- Equipment floor in a foam aeroplane pod: carries camera servo, autopilot and power board, and steadies the battery packs. Plugs are pushed in by hand; landings bring 10 g.
- Datum, mm: x from the centre plane, y aft from the nose.
- Grooves in the pod's walls, 2.35 high, take edges at x ±36 at y 78–140, ±43 at y 175, ±44 at y 195–410, ±41 at y 432.
- Ahead of them the floor stands free; half width available at y 52: 32.
- Servo case 8.5 wide × 20 long, hanging through at y 53.5; its lead passes at y 75.
- Autopilot: four M3 T-nuts, barrel Ø4.2, on a 30.5 square at y 98.
- Power board: four of the same at x ±29, y 183 and 234.
- Packs, together 52 × 50, lift through at y 148. Their strap, 20 wide and 1.2 thick, runs up through the floor on both sides of them.
- Leads to the tail drop through near y 394.
- 3,000 a year.

Servo, autopilot and power board stand on one plate, so they can be fitted and wired on the bench before the plate goes into the pod. Birch plywood 2 mm thick fits the grooves with 0.35 mm to spare. The laser cuts the outline and every opening in one pass, without a tool.

The front narrows to a strip 18 mm wide. It holds the servo's window, 8.9 × 20.4 mm, with 4.5 mm of wood on each side.

The packs' window is 56 × 52 mm. That is 2 mm at each side, of which the strap takes 1.2 mm and leaves 0.8 mm clear, and 1 mm fore and aft, so they lift out freely but can't topple. At least 8 mm of plywood remains beside it.

T-nut holes are 4.3 mm. The tail leads get an opening of 62 × 36 mm. Three more windows take out mass where nothing is fixed, with cross strips at least 8 mm wide between them.

The part in CadQuery (millimetres):

```python
"""Upper floor."""

import cadquery as cq

GLUE = 0.1  # added to the T-nuts' diameter, for glue
MICRO_PLAY = 0.4
UPPER_FLOOR = (144, 2)
UPPER_FLOOR_EDGE = [(9, 37), (9, 68), (36, 78), (36, 140), (43, 175), (44, 195), (44, 410), (41, 432)]
PACK_Y = 148
PACK_WELL = (56, 52)
BOARD_Y = 221
BOARD_HOLES = [(side * 29, y) for y in (-38, 13) for side in (-1, 1)]  # x, and y from BOARD_Y; a screwdriver reaches them all from above
PILOT_Y = 98
PILOT_HOLES = 30.5
PAN_LEAD_Y = 75
FLOOR_WAY = (394, 62, 36)  # y, width, length
T_NUTS = {3: (4.2, 5, 13, 0.8), 4: (5.5, 6, 15, 1)}
GIMBAL_Y = 48
MICRO_L = 20
MICRO_W = 8.5
MICRO_SHAFT = 5.5


def both_sides(edge):
    return [*edge, *((-x, y) for x, y in reversed(edge))]


def opening(y, width, length, radius):
    return (
        cq.Workplane("XY", origin=(0, y, 0))
        .rect(width, length)
        .extrude(UPPER_FLOOR[1])
        .edges("|Z")
        .fillet(radius)
    )


micro = (
    cq.Workplane("XY", origin=(0, GIMBAL_Y + MICRO_SHAFT, 0))
    .rect(MICRO_W + MICRO_PLAY, MICRO_L + MICRO_PLAY)
    .extrude(UPPER_FLOOR[1])
)
pilot_holes = (
    cq.Workplane("XY", origin=(0, PILOT_Y, 0))
    .rarray(PILOT_HOLES, PILOT_HOLES, 2, 2)
    .circle(T_NUTS[3][0] / 2 + GLUE / 2)
    .extrude(UPPER_FLOOR[1])
)
board_holes = (
    cq.Workplane("XY", origin=(0, BOARD_Y, 0))
    .pushPoints(BOARD_HOLES)
    .circle(T_NUTS[3][0] / 2 + GLUE / 2)
    .extrude(UPPER_FLOOR[1])
)

floor = (
    cq.Workplane("XY")
    .polyline(both_sides(UPPER_FLOOR_EDGE))
    .close()
    .extrude(UPPER_FLOOR[1])
    .cut(micro)
    .cut(opening(PAN_LEAD_Y, 9, 5.5, 1))
    .cut(pilot_holes)
    .cut(opening(PACK_Y, *PACK_WELL, 4))
    .cut(board_holes)
    .cut(opening(BOARD_Y - 7, 42, 48, 8))
    .cut(opening(*FLOOR_WAY, 8))
)
for y in (308 - 32, 308 + 32):
    floor = floor.cut(opening(y, FLOOR_WAY[1], 56, 8))

result = floor
```
